A hollow arm curves down behind the camera in a stabilized head. This piece closes its lower end and takes the housing that hangs there. The arm is a box of 3.4 mm aluminium sheet, 120 mm wide and 130 fore and aft outside, and it joins permanently all round.

From the centre of the arm's end, with y to the rear, the housing's four M8 screws come up from below at x ±22, y -28 and +37, and reach 8.5 mm into this piece. One 6 mm lead goes down at y +14; a 6 mm and a 5 mm lead go down side by side at y +36. The housing and all it carries pull forward with up to 290 N m under braking, plus 550 N of weight. There is no reaching inside the arm once it is closed. Four a year, used outdoors.

Nobody can hold a nut inside a closed arm, so the threads must be in this plate. That sets its thickness. The 290 N m over screws 65 mm apart is about 2.2 kN a screw, and the weight makes it 2.4 kN. A screw reaches 8.5 mm into the 9.53 mm of 5052, where the plate's M8 thread shears at the screw's outer diameter, over roughly 143 mm², so that load alone is 17 MPa. Tightening loads the thread far more: the usual 25 N m for an 8.8 screw pulls about 16 kN, or 109 MPa, and up to 21 kN, or 146 MPa, where wet thread locker eases the turning. 5052 softened by welding shears at about 125 MPa. So the four screws get 12 N m and no more, with thread locker. That pulls 7.5 to 10 kN, or 52 to 70 MPa, and still keeps the joint shut against 2.4 kN.

5052 matches the arm's sheet and welds well to it. The outline is laser-cut, 126 x 138 mm with 5 mm corners. It stands 3 mm proud of the arm at the sides and 4 mm at front and back, a ledge for the weld all round.

The single lead gets a 14 mm hole and the pair a 20 mm one. I keep them apart: 5 mm of plate stays between them, and 8 mm between the larger hole and the nearest threads. The four threads are cut in a jig, since they must match the housing.

The part in CadQuery (millimetres):

```python
"""Arm foot. The centre of the arm's end is at x 0, y 468 here, with +Y to the rear; the housing meets the face at z 0, and the arm stands on the upper face."""

import cadquery as cq

T10 = 9.53
LARGE_END = -72  # end of the drive in the housing below, measured from its seat
CAP_NOTCH = 10
ARM_W = 120
ARM_FOOT_Y = (403, 533)
ROLL_SEAT = 405
ROLL_BOLTS = [(x, y) for x in (22, -22) for y in (440, 505)]
ROLL_CABLES = {ROLL_SEAT - LARGE_END + CAP_NOTCH / 2: 14, 504: 20}  # where they come down, and their holes

foot = (
    cq.Workplane("XY", origin=(0, sum(ARM_FOOT_Y) / 2, 0))
    .box(ARM_W + 6, ARM_FOOT_Y[1] - ARM_FOOT_Y[0] + 8, T10, centered=(True, True, False))
    .edges("|Z")
    .fillet(5)
    .faces(">Z")
    .workplane(origin=(0, 0, T10))
    .pushPoints(ROLL_BOLTS)
    .hole(8)
)
for y, d in ROLL_CABLES.items():
    foot = foot.faces(">Z").workplane(origin=(0, y, T10)).hole(d)

result = foot
```
